At the root of a robot's wrist fork, a flat wall has a 49 mm round opening through which the joint screws behind it are tightened, and this part covers the opening afterwards to keep dust off the leads. Taking the centre of the opening as datum, two M3 threads lie 29 mm to either side on the horizontal line; the fork's arms stand 34 mm to either side, and the wall is about 80 mm high. The wrist swings past in front, so nothing may stand more than 4 mm off the wall; there is no load, and 300 are wanted each year.

A flat plate is enough, since only dust has to be stopped and little depth is free. It is 1.5 mm 5052-H32, laser-cut, tumbled and painted. With M3 button heads of 1.65 mm it stands 3.2 mm off the wall, inside the 4 mm allowed.

The width of 65 mm leaves 1.5 mm to each fork arm, so the cap drops in without scraping paint. The height of 54 mm laps the 49 mm opening by 2.5 mm above and below. Corners are rounded to 6 mm.

Two screws on the centre line hold it. Their 3.4 mm holes have 1.8 mm of metal to the ends.

The model, in CadQuery:

```python
"""Fork cap."""

import cadquery as cq

METRIC = {
    3: dict(pitch=0.5, core=2.5, clear=3.4, sink=6, head=5.5, key=2.5),
    4: dict(pitch=0.7, core=3.3, clear=4.5, sink=8, head=7, key=3),
    5: dict(pitch=0.8, core=4.2, clear=5.5, sink=9.5, head=8.5, key=4),
    6: dict(pitch=1, core=5, clear=6.6, sink=11, head=10, key=5),
    8: dict(pitch=1, core=7, clear=9, sink=14, head=13, key=6),
}  # by thread size, in mm; M8 is the fine thread, M8 x 1
FORK_CAP = (65, 54, 1.5)
FORK_CAP_SCREWS = [(29, 0), (-29, 0)]

cap = (
    cq.Workplane("XY")
    .box(*FORK_CAP, centered=(True, True, False))
    .edges("|Z")
    .fillet(6)
    .faces(">Z")
    .workplane(origin=(0, 0, 0))
    .pushPoints(FORK_CAP_SCREWS)
    .hole(METRIC[3]["clear"])
)

result = cap
```
